This part is the cylinder, jaw guide and mounting of a three-jaw air gripper, 2,000 a year. With heights from its rear face, three jaws 120° apart slide 3 mm on soles at 29.03 mm (feet 12 × 4.94 mm, necks 5.98 mm wide, tilting moment 2.8 N·m each); a 24.9 mm piston works from 6.8 to 20 mm at 0.7 MPa, and its 7.96 mm rod, sealed by an 8 × 1.5 mm O-ring, carries a 23 mm head with three 5.8 mm arms from 26.3 to 36.6 mm. A 25.94 mm cap lies at 3 to 6.8 mm, ahead of a 26 × 1.2 mm circlip, a 22.9 × 1.2 mm cover lies flush at 38 mm, held by three M2 × 5 screws on an 18 mm circle midway between the jaws, and the machine brings a 26 mm spigot 1.5 mm high, M4 screws on a 34 mm circle from either end, two opposed 3 mm pins on it, two M5 fittings and two 4 mm round switches.

Sliding jaws, a sealed bore and switch grooves all meet here, so I take 6061-T6 and hard anodise it as the running surface. It is sawn from an extrusion that carries the two keyhole grooves, turned from both ends and milled. Holes and slots that run are cut 0.03 mm over for the coating.

The T-slots are 12.3 mm wide under lips 4 mm thick, or 2.8 mm beneath the cover. Each switch groove lies between a T-slot and a bolt pocket, with at least 1.2 mm of wall. The M4 threads sit behind the jaws, and the through holes lie between them in pockets 9 mm deep.

Inside, a 25.6 mm rib stops the cap. Ahead of it an undercut takes the opening air, and a 20° cone leads the piston seal into the bore. The rod hole has a 2 mm seal groove with a 1.65 mm land on each side. The rear port has a flat floor, which keeps 0.8 mm to the cap's seat.

The model, in FreeCAD:

```python
"""Body."""

import math
import FreeCAD as App
import Part
from FreeCAD import Vector

BODY_D = 42
BODY_L = 38
NOSE_D = 41.5
STEP_Z = 27.8
STEP_L = (BODY_D - NOSE_D) / 2
NOSE_CHAMFER = 1.2
REAR_CHAMFER = 0.5
EDGE = 0.3  # lead-in and edge break
BLEND = 0.2  # round the floors of bolt pockets and spot faces
COAT_ROOM = 0.03  # what the hard anodising takes off a hole or slot
JAW_ANGLES = (0, 120, 240)
POCKET_ANGLES = (60, 180, 300)
BOLT_R = 17
BOLT_HOLE_D = 4.5
BOLT_HOLE_MOUTH = 5.3
POCKET_W = 8
POCKET_Z = 29
POCKET_FLARE = 2  # run of the edge break, on out of the body
MOUNT_THREAD = 4
MOUNT_DEPTH = 8  # one thread behind each jaw
RECESS_D = 26
PIN_D = 3 + COAT_ROOM
PIN_DEPTH = 3
PIN_ANGLE = 30  # the slot lies opposite
PIN_SLOT_L = 5
PIN_LEAD = 0.2
SWITCH_ANGLES = (273.5, 326.5)
SWITCH_R = 17.2
SWITCH_D = 4.2
SWITCH_NECK = 2.7
SWITCH_FLARE_R = 19.8
SWITCH_MOUTH = 5.3
SWITCH_VEE = (225, 0.2)  # a fine vee runs along the second groove: its angle from the mouth, and depth
OPEN_PORT = (79, 7.5)
CLOSE_PORT = (37, 22)
PORT_THREAD = 5
PORT_DEPTH = 4.8
PORT_FLOOR = 6  # flat, to keep a wall to the cap's seat
SPOT_D = 10
SPOT_R = 19.8
AIRWAY_D = 1.5
CIRCLIP_Z = 1.8
CIRCLIP_T = 1.2
CIRCLIP_SLOT = 1.3 + COAT_ROOM
CIRCLIP_GROOVE_D = 27.2
CAP_D = RECESS_D - 0.06
CAP_Z = CIRCLIP_Z + CIRCLIP_T
CAP_T = 3.8
CAP_FACE_Z = CAP_Z + CAP_T
CAP_NOSE = 0.25  # radial lead-in, on which the cap stops
CAP_PLAY = 0.25  # along the axis, so that the circlip always springs home
LEAD_RUN = 1 / math.tan(math.radians(30))  # length of a 30 degree lead-in for each mm of its depth
LEAD = 0.4  # depth of the lead-ins at the recess, the circlip groove's unloaded edge and the rod guide
CAP_SEAT_D = RECESS_D + COAT_ROOM
RIB_D = 25.6  # the piston seal passes it unsqueezed
RIB_Z = CAP_FACE_Z + CAP_PLAY - (CAP_NOSE - (CAP_D - RIB_D) / 2) * LEAD_RUN
CAP_SEAT_Z = RIB_Z - (CAP_SEAT_D - RIB_D) / 2 * LEAD_RUN
UNDERCUT_Z = (7.1, 8.9)  # as wide as the cap seat, so the piston seal stays clear of the airway's edge
BORE_D = 25
CYLINDER_D = BORE_D + COAT_ROOM
BORE_LEAD_RUN = 1 / math.tan(math.radians(20))
BORE_START_Z = UNDERCUT_Z[1] + (CAP_SEAT_D - CYLINDER_D) / 2 * BORE_LEAD_RUN
BORE_END_Z = 20
OPEN_AIRWAY = (sum(UNDERCUT_Z) / 2, BORE_D / 2)
CLOSE_AIRWAY = (CLOSE_PORT[1], 10.5)
END_AIRWAY = (2.5, 3)  # diameter and depth
ROD_SEAL = (8, 1.5)  # bore and cord
ROD_HOLE_D = ROD_SEAL[0] + COAT_ROOM  # 8 H7 once anodised
ROD_GROOVE_D = 10.5
SEAL_GROOVE_W = 2  # for a 1.5 cord
CAVITY_D = 11
CAVITY_Z = 26
GUIDE_END_Z = CAVITY_Z - LEAD * LEAD_RUN
ROD_SEAL_Z = (BORE_END_Z + GUIDE_END_Z) / 2
JAW_W = 5.98  # 6 h9
GUIDE_PLAY = 0.03 + COAT_ROOM
SLOT_W = JAW_W + GUIDE_PLAY
TEE_W = 12.3
TEE_Z = 29
TEE_H = 5
RELIEF = 0.5
LIP_CHAMFER = 0.7  # clears the jaw's root fillet and the wheel's run-out beside it
WEDGE_D = 23  # the wedge is the rod's three-armed head
CAVITY_ARM_R = WEDGE_D / 2  # centre of the round end of each arm's pocket in the body
COVER_D = 22.9
COVER_T = 1.2
COVER_SEAT_D = COVER_D + 0.3
COVER_LEAD = 0.1
COVER_Z = BODY_L - COVER_T
SCREW_R = 9
SCREW_THREAD = 2
SCREW_DEPTH = 4.6
PITCH = {2: 0.4, 3: 0.5, 4: 0.7, 5: 0.8}  # ISO coarse threads
MOUTH = 0.2  # chamfer of a tapped hole
DRILL_POINT = 140
ORIGIN = Vector(0, 0, 0)
X = Vector(1, 0, 0)
Y = Vector(0, 1, 0)
Z = Vector(0, 0, 1)


def turned(shape, angle):
    """A copy of a shape, turned about the body's axis."""
    return shape.rotated(ORIGIN, Z, angle)


def polygon(points):
    return Part.Face(Part.makePolygon(points + points[:1]))


def revolved(points):
    """The solid of revolution of a profile of (radius, z) points."""
    return polygon([Vector(r, 0, z) for r, z in points]).revolve(ORIGIN, Z, 360)


def slot(x1, x2, r, z):
    """Outline of a slot along x, between the centres of its round ends."""
    a, b = Vector(x1, -r, z), Vector(x2, -r, z)
    c, d = Vector(x2, r, z), Vector(x1, r, z)
    return Part.Wire([
        Part.LineSegment(a, b).toShape(),
        Part.Arc(b, Vector(x2 + r, 0, z), c).toShape(),
        Part.LineSegment(c, d).toShape(),
        Part.Arc(d, Vector(x1 - r, 0, z), a).toShape(),
    ])


def fillet_floor(shape):
    """Round the edges at z = 0."""
    return shape.makeFillet(BLEND, [e for e in shape.Edges if abs(e.CenterOfMass.z) < 1e-4])


def tap_drill(thread, depth):
    """Diameter and full-diameter depth of the drilling under a blind thread."""
    return thread - PITCH[thread], depth + 2 * PITCH[thread]


def point_length(d):
    return d / 2 / math.tan(math.radians(DRILL_POINT / 2))


def tapped_hole(thread, depth, floor=None):
    """A blind tapped hole below z = 0, with its chamfer and a drill point or a flat floor."""
    core, drilled = tap_drill(thread, depth)
    drilled, tip = (floor, floor) if floor else (drilled, drilled + point_length(core))
    return revolved([(0, 0), (0, -tip), (core / 2, -drilled), (core / 2, -depth), (thread / 2, -depth),
                     (thread / 2, -MOUTH), (thread / 2 + MOUTH, 0)])


def switch_groove_side():
    """One flank of a switch groove along +x, from its round bottom out past the body."""
    lip = math.sqrt(BODY_D**2 - SWITCH_MOUTH**2) / 2
    return [(SWITCH_R + math.sqrt(SWITCH_D**2 - SWITCH_NECK**2) / 2, SWITCH_NECK / 2), (SWITCH_FLARE_R, SWITCH_NECK / 2),
            (2 * lip - SWITCH_FLARE_R, SWITCH_MOUTH - SWITCH_NECK / 2)]


def switch_groove():
    """The room of a switch groove along +x."""
    flank = switch_groove_side()
    x, y = flank[0]
    bottom = Part.Arc(Vector(x, -y, 0), Vector(SWITCH_R - SWITCH_D / 2, 0, 0), Vector(x, y, 0)).toShape()
    sides = Part.makePolygon([Vector(x, y, 0) for x, y in flank] + [Vector(x, -y, 0) for x, y in flank[::-1]])
    return Part.Face(Part.Wire([bottom] + sides.Edges)).extrude(Vector(0, 0, BODY_L))


def pocket_flare():
    """Where a bolt pocket's wall turns out into its edge break."""
    return math.sqrt(NOSE_D**2 - POCKET_W**2) / 2 - EDGE


def bolt_pocket():
    """The room of one bolt pocket along +x, above its seat at z = 0."""
    r = POCKET_W / 2
    flare = pocket_flare()
    wide = r + POCKET_FLARE
    end = Part.Arc(Vector(BOLT_R, r, 0), Vector(BOLT_R - r, 0, 0), Vector(BOLT_R, -r, 0)).toShape()
    sides = Part.makePolygon([
        Vector(BOLT_R, -r, 0), Vector(flare, -r, 0), Vector(flare + POCKET_FLARE, -wide, 0),
        Vector(flare + POCKET_FLARE, wide, 0), Vector(flare, r, 0), Vector(BOLT_R, r, 0)])
    return fillet_floor(Part.Face(Part.Wire([end] + sides.Edges)).extrude(Vector(0, 0, BODY_L)))


def spot_face():
    """The room of a port's spot face, above its floor at z = 0."""
    return fillet_floor(Part.makeCylinder(SPOT_D / 2, BODY_D / 2 - SPOT_R + 1))


# Barrel with the cap seat, circlip groove, cylinder, rod guide, wedge cavity and cover seat
body = revolved([
    (CAP_SEAT_D / 2 + LEAD, 0), (BODY_D / 2 - REAR_CHAMFER, 0), (BODY_D / 2, REAR_CHAMFER), (BODY_D / 2, STEP_Z - STEP_L),
    (NOSE_D / 2, STEP_Z), (NOSE_D / 2, BODY_L - NOSE_CHAMFER), (NOSE_D / 2 - NOSE_CHAMFER, BODY_L),
    (COVER_SEAT_D / 2 + COVER_LEAD, BODY_L), (COVER_SEAT_D / 2, BODY_L - COVER_LEAD), (COVER_SEAT_D / 2, COVER_Z),
    (CAVITY_D / 2, COVER_Z), (CAVITY_D / 2, CAVITY_Z),
    (ROD_HOLE_D / 2 + LEAD, CAVITY_Z), (ROD_HOLE_D / 2, GUIDE_END_Z), (ROD_HOLE_D / 2, BORE_END_Z), (CYLINDER_D / 2, BORE_END_Z),
    (CYLINDER_D / 2, BORE_START_Z), (CAP_SEAT_D / 2, UNDERCUT_Z[1]), (CAP_SEAT_D / 2, UNDERCUT_Z[0]), (RIB_D / 2, UNDERCUT_Z[0]),
    (RIB_D / 2, RIB_Z), (CAP_SEAT_D / 2, CAP_SEAT_Z), (CAP_SEAT_D / 2, LEAD * LEAD_RUN)])
body = body.cut(Part.makeCylinder(CIRCLIP_GROOVE_D / 2, CIRCLIP_SLOT, Vector(0, 0, CIRCLIP_Z)))
body = body.cut(Part.makeCone(CAP_SEAT_D / 2 + LEAD, CAP_SEAT_D / 2, LEAD * LEAD_RUN, Vector(0, 0, CIRCLIP_Z + CIRCLIP_SLOT)))
body = body.cut(Part.makeCylinder(ROD_GROOVE_D / 2, SEAL_GROOVE_W, Vector(0, 0, ROD_SEAL_Z - SEAL_GROOVE_W / 2)))

# Switch grooves, one with its fine vee, their front ends chamfered
for angle in SWITCH_ANGLES:
    body = body.cut(turned(switch_groove(), angle))
turn, depth = SWITCH_VEE
vee = polygon([Vector(SWITCH_D / 2 + depth, 0, 0), Vector(SWITCH_D / 2 - depth, 2 * depth, 0),
               Vector(SWITCH_D / 2 - depth, -2 * depth, 0)]).extrude(Vector(0, 0, BODY_L))
body = body.cut(turned(turned(vee, turn).translated(Vector(SWITCH_R, 0, 0)), SWITCH_ANGLES[1]))
for angle in SWITCH_ANGLES:
    cone = Part.makeCone(SWITCH_D / 2 - EDGE, SWITCH_D / 2 + EDGE, 2 * EDGE, Vector(SWITCH_R, 0, BODY_L - 2 * EDGE))
    body = body.cut(turned(cone, angle))
    half_neck = SWITCH_NECK / 2 + EDGE
    neck = polygon([Vector(SWITCH_R, -half_neck, BODY_L), Vector(SWITCH_R, 0, BODY_L - half_neck),
                    Vector(SWITCH_R, half_neck, BODY_L)]).extrude(Vector(SWITCH_D, 0, 0))
    body = body.cut(turned(neck, angle))

# Jaw guides: neck with the relief under it, room for the wedge's arm, and the T
for angle in JAW_ANGLES:
    neck = Part.makeBox(BODY_D, SLOT_W, BODY_L, Vector(0, -SLOT_W / 2, TEE_Z - RELIEF))
    body = body.cut(turned(neck, angle))
for angle in JAW_ANGLES:
    arm = Part.Face(slot(0, CAVITY_ARM_R, SLOT_W / 2, CAVITY_Z)).extrude(Vector(0, 0, TEE_Z - CAVITY_Z))
    body = body.cut(turned(arm, angle))
for angle in JAW_ANGLES:
    half = [(TEE_W / 2, 0), (TEE_W / 2, TEE_H), (SLOT_W / 2 + LIP_CHAMFER, TEE_H), (SLOT_W / 2, TEE_H + LIP_CHAMFER)]
    outline = half + [(-y, z) for y, z in half[::-1]]
    tee = polygon([Vector(0, y, TEE_Z + z) for y, z in outline]).extrude(Vector(BODY_D, 0, 0))
    body = body.cut(turned(tee, angle))

# Bolt pockets with broken edges, and their through holes
for angle in POCKET_ANGLES:
    body = body.cut(turned(bolt_pocket().translated(Vector(0, 0, POCKET_Z)), angle))
    edge_break = Part.makeLoft([
        slot(BOLT_R, BOLT_R + POCKET_W, POCKET_W / 2 - EDGE, BODY_L - 2 * EDGE),
        slot(BOLT_R, BOLT_R + POCKET_W, POCKET_W / 2 + EDGE, BODY_L)], True, True)
    body = body.cut(turned(edge_break, angle))
    lead = (BOLT_HOLE_MOUTH - BOLT_HOLE_D) / 2
    for tool in (
        Part.makeCone(BOLT_HOLE_D / 2, BOLT_HOLE_MOUTH / 2, lead, Vector(BOLT_R, 0, POCKET_Z - lead)),
        Part.makeCone(BOLT_HOLE_MOUTH / 2, BOLT_HOLE_D / 2, lead, Vector(BOLT_R, 0, 0)),
        Part.makeCylinder(BOLT_HOLE_D / 2, POCKET_Z, Vector(BOLT_R, 0, 0)),
    ):
        body = body.cut(turned(tool, angle))

# Cover threads
for angle in POCKET_ANGLES:
    body = body.cut(turned(tapped_hole(SCREW_THREAD, SCREW_DEPTH).translated(Vector(SCREW_R, 0, COVER_Z)), angle))

# Rear face: mounting threads, pin hole and pin slot
for angle in JAW_ANGLES:
    hole = tapped_hole(MOUNT_THREAD, MOUNT_DEPTH).rotated(ORIGIN, X, 180)
    body = body.cut(turned(hole.translated(Vector(BOLT_R, 0, 0)), angle))
pin_r = PIN_D / 2
body = body.cut(turned(Part.makeCylinder(pin_r, PIN_DEPTH, Vector(BOLT_R, 0, 0)), PIN_ANGLE))
body = body.cut(turned(Part.makeCone(pin_r + PIN_LEAD, pin_r, PIN_LEAD, Vector(BOLT_R, 0, 0)), PIN_ANGLE))
run = (PIN_SLOT_L - PIN_D) / 2
pin_slot = Part.Face(slot(BOLT_R - run, BOLT_R + run, pin_r, 0)).extrude(Vector(0, 0, PIN_DEPTH))
body = body.cut(turned(pin_slot, PIN_ANGLE + 180))
pin_slot_lead = Part.makeLoft([
    slot(BOLT_R - run, BOLT_R + run, pin_r + PIN_LEAD, 0),
    slot(BOLT_R - run, BOLT_R + run, pin_r, PIN_LEAD)], True, True)
body = body.cut(turned(pin_slot_lead, PIN_ANGLE + 180))

# Ports: spot face, thread, and the airway into each end of the cylinder
for (angle, z), (airway_z, airway_r) in ((OPEN_PORT, OPEN_AIRWAY), (CLOSE_PORT, CLOSE_AIRWAY)):
    for tool in (spot_face(), tapped_hole(PORT_THREAD, PORT_DEPTH, PORT_FLOOR)):
        body = body.cut(turned(tool.rotated(ORIGIN, Y, 90).translated(Vector(SPOT_R, 0, z)), angle))
    airway = Part.makeCylinder(AIRWAY_D / 2, SPOT_R - airway_r, Vector(airway_r, 0, airway_z), X)
    body = body.cut(turned(airway, angle))
d, depth = END_AIRWAY
end_airway = revolved([(0, 0), (d / 2, 0), (d / 2, depth), (0, depth + point_length(d))])
body = body.cut(turned(end_airway.translated(Vector(CLOSE_AIRWAY[1], 0, BORE_END_Z)), CLOSE_PORT[0]))

result = body.removeSplitter()
Part.show(result)
```
